Each bogie of a rover has one such piece at its pivot, the same for left and right, so 100 a year. Two 20 mm leg tubes run down from it at 45°, one forward and one back; their axes lie in its middle plane, meet 14.5 mm above the pivot, and the tubes end 24.3 mm from that point. Two M3 set screws, parallel to the pivot and one from each side, hold each tube 15 mm from its end: they run in thin nuts inside the socket's wall, and their dog points enter 2.1 mm holes in the tube. The pivot's axle has a knurled 7.56 mm shank, a 12 mm collar on the inboard side and an M5 thread in its outboard end. The rocker's housing stands 20 mm inboard of the middle plane; from it a 4 mm stop pin, level with the pivot and 14.5 mm ahead of it, sticks out 6 mm and must end the swing at 35° each way. Four 1.3 mm leads come up the tubes and leave at the top. A landing puts 42 N on a wheel 76 mm ahead and 51.5 mm outboard.

Two sockets, a pivot bore and joined lead channels make this a printed piece, in PETG. It is printed on its outboard face, so the layers run along both legs and the legs' bending doesn't peel them apart.

The sockets are 28 mm outside. Under the wheel load they see less than 3 MPa, even across the pockets for the set screws' nuts.

The axle's bore runs through the whole width, 34.5 mm, and is reamed to 7.5 mm, so the knurl bites along its full length. The collar stops the axle on the inboard side, and the head of an M5 screw keeps it from working back out.

The inboard face stands on a boss that comes within 0.5 mm of the housing. It has two arc slots, ahead of and behind the pivot: turned round for the other side, the piece offers the second slot to the pin. The lead channels meet under a collared 10 mm hole on top.

CAD program (CadQuery, mm):

```python
"""Knuckle. The pivot is the Y axis; +Y is outboard."""

import math
import cadquery as cq

TYRE_D = 133
ROCKER_TILT = 14  # the rocker's legs stand square to each other, turned nose up by this; both sides stand alike, as on a flat floor
ROCKER_OFFSET = 8.7  # each leg's axis passes the pivot at this distance
FRONT_LEG, REAR_LEG, BOGIE_LEG = 163, 166, 97
BOGIE_RANGE = 35  # to each side
FRONT_LEG_Y = 120
LEG_Y = 155
LEAD_IN = 0.5
TUBE_D = 20
SOCKET_D = 28
SOCKET_PLAY = 0.2
CROSS_HOLE_D, CROSS_IN, WIRE_POCKET_D = 3.3, 15, 14
LEG_NUT_SEAT = 11.8
BLOCK_HALF, EDGE_R = 14.5, 1.5
HUB_CHANNEL_D = 7
NUT_TRAP = 5.7
STOP_PLAY = 0.3
JOINT_W = 30  # knuckle, housing and motor clamp, along their axes
KNUCKLE_TOP, KNUCKLE_UNDER, KNUCKLE_END, KNUCKLE_SEAT, KNUCKLE_SOCKET = 14.5, -13, 22, 14, 36
KNUCKLE_CHAMFER, KNUCKLE_EDGE_R, KNUCKLE_BOSS_D, KNUCKLE_GAP = 6, 0.6, 38, 0.5
COLLAR_D, COLLAR_H, COLLAR_BORE = 20, 2.5, 10
BOGIE_STOP_D = 4
BOGIE_STOP_R = 14.5
BOGIE_STOP_OUT = 6
AXLE_SEAT_D = 7.5
Y, Z = cq.Vector(0, 1, 0), cq.Vector(0, 0, 1)


def ray(angle):
    """A direction in the side view, counted from forward toward up."""
    return cq.Vector(math.cos(math.radians(angle)), 0, math.sin(math.radians(angle)))


FRONT_WAY, FRONT_UP = ray(ROCKER_TILT - 45), ray(ROCKER_TILT + 45)
REAR_WAY, REAR_UP = FRONT_UP * -1, FRONT_WAY * -1
BODY_Z = TYRE_D / 2 - (REAR_UP * ROCKER_OFFSET + REAR_WAY * REAR_LEG).z
BOGIE_Z = BODY_Z + (FRONT_UP * ROCKER_OFFSET + FRONT_WAY * FRONT_LEG).z
BOGIE_OFFSET = BOGIE_LEG - (BOGIE_Z - TYRE_D / 2) * math.sqrt(2)
KNUCKLE_FACE = LEG_Y - FRONT_LEG_Y - JOINT_W / 2 - KNUCKLE_GAP
AXLE_SHANK = KNUCKLE_FACE + JOINT_W / 2


def seat(mouth, way, d, depth):
    """A bore with a lead-in chamfer."""
    lead_in = cq.Solid.makeCone(d / 2 + LEAD_IN, d / 2, LEAD_IN, mouth, way)
    return cq.Workplane(cq.Plane(mouth, normal=way)).circle(d / 2).extrude(depth).union(cq.Workplane(obj=lead_in))


def vee(offset, top, under, end):
    """The side view of a block with two arms at right angles."""
    arm = [ray(-45) * end + ray(45) * (offset + t) for t in (BLOCK_HALF, -BLOCK_HALF)]
    half = [((offset + BLOCK_HALF) * math.sqrt(2) - top, top), *[(p.x, p.z) for p in arm], ((offset - BLOCK_HALF) * math.sqrt(2) - under, under)]
    return half + [(-x, z) for x, z in half[::-1]]


def stop_slot(plane, radius, middle, travel, pin_d):
    """An arc slot whose ends meet the pin after that travel."""
    span = travel - math.degrees(STOP_PLAY / radius)
    inner, outer = radius - pin_d / 2 - STOP_PLAY, radius + pin_d / 2 + STOP_PLAY

    def point(r, angle):
        p = ray(angle) * r
        return p.x, p.z

    return (
        plane.moveTo(*point(outer, middle - span))
        .threePointArc(point(outer, middle), point(outer, middle + span))
        .tangentArcPoint(point(inner, middle + span), relative=False)
        .threePointArc(point(inner, middle), point(inner, middle - span))
        .tangentArcPoint(point(outer, middle - span), relative=False)
        .close()
    )


KNUCKLE_LEGS = [(ray(90 - e * 45) * BOGIE_OFFSET, ray(-90 + e * 45)) for e in (-1, 1)]

knuckle = (
    cq.Workplane("XZ")
    .polyline(vee(BOGIE_OFFSET, KNUCKLE_TOP, KNUCKLE_UNDER, KNUCKLE_END))
    .close()
    .extrude(JOINT_W / 2, both=True)
)
knuckle = knuckle.faces(">Y").edges().filter(lambda e: e.Center().z > 0).chamfer(KNUCKLE_CHAMFER)
knuckle = knuckle.faces(">Y").edges().filter(lambda e: e.Center().z < KNUCKLE_UNDER + 0.1).chamfer(KNUCKLE_CHAMFER - 2)
knuckle = knuckle.faces("<Y").edges().filter(lambda e: e.Center().z > 0).chamfer(EDGE_R)

# upper edges of the arms' ends
knuckle = (
    knuckle.faces(">(1,0,-1) or >(-1,0,-1)")
    .edges()
    .filter(lambda e: e.Center().z > -5)
    .fillet(KNUCKLE_EDGE_R)
)
for foot, way in KNUCKLE_LEGS:
    leg = cq.Workplane(cq.Plane(foot, Y, way))
    knuckle = knuckle.union(
        leg.workplane(offset=KNUCKLE_END - 4).circle(SOCKET_D / 2).extrude(KNUCKLE_SOCKET - KNUCKLE_END + 4)
    )

# boss toward the housing
knuckle = knuckle.union(
    cq.Workplane("XZ", origin=(0, 2 - JOINT_W / 2, 0))
    .circle(KNUCKLE_BOSS_D / 2)
    .extrude(KNUCKLE_FACE + 2 - JOINT_W / 2)
    .intersect(cq.Workplane().box(KNUCKLE_BOSS_D + 2, 2 * JOINT_W, -2 * KNUCKLE_UNDER))
)

# ridge under the collar
knuckle = knuckle.union(cq.Workplane(origin=(0, 0, KNUCKLE_TOP)).ellipse(19, 5).extrude(1))

# collar round the leads' way out
collar = cq.Solid.makeCone(COLLAR_D / 2, COLLAR_D / 2 - COLLAR_H, COLLAR_H, cq.Vector(0, -1, KNUCKLE_TOP), Z)
knuckle = knuckle.union(cq.Workplane(obj=collar))

for foot, way in KNUCKLE_LEGS:
    leg = cq.Workplane(cq.Plane(foot, Y, way))
    cross = cq.Workplane(cq.Plane(foot + way * (KNUCKLE_SEAT + CROSS_IN), way, Y))
    knuckle = (
        knuckle
        # the bore for a leg tube, and the pocket for the leads behind it
        .cut(seat(foot + way * KNUCKLE_SOCKET, way * -1, TUBE_D + SOCKET_PLAY, KNUCKLE_SOCKET - KNUCKLE_SEAT))
        .cut(leg.workplane(offset=KNUCKLE_SEAT - 4).circle(WIRE_POCKET_D / 2).extrude(4))
        .cut(leg.workplane(offset=-6).circle(HUB_CHANNEL_D / 2).extrude(KNUCKLE_SEAT + 6))
        # two nut pockets that open into the bore of the socket
        .cut(cross.polygon(6, NUT_TRAP / math.cos(math.radians(30))).extrude(LEG_NUT_SEAT, both=True))
        .cut(cross.circle(CROSS_HOLE_D / 2).extrude(JOINT_W / 2 + 1, both=True))
    )

knuckle = knuckle.cut(
    cq.Workplane(origin=(0, 0, KNUCKLE_TOP + COLLAR_H)).circle(COLLAR_BORE / 2).extrude(-9)
)
knuckle = knuckle.cut(seat(cq.Vector(0, -KNUCKLE_FACE, 0), Y, AXLE_SEAT_D, AXLE_SHANK))
for middle in (0, 180):  # a slot for each side of the rover
    face = cq.Workplane("XZ", origin=(0, -KNUCKLE_FACE, 0))
    slot = stop_slot(face, BOGIE_STOP_R, middle, BOGIE_RANGE, BOGIE_STOP_D)
    knuckle = knuckle.cut(slot.extrude(-(BOGIE_STOP_OUT + KNUCKLE_GAP / 2)))

result = knuckle
```
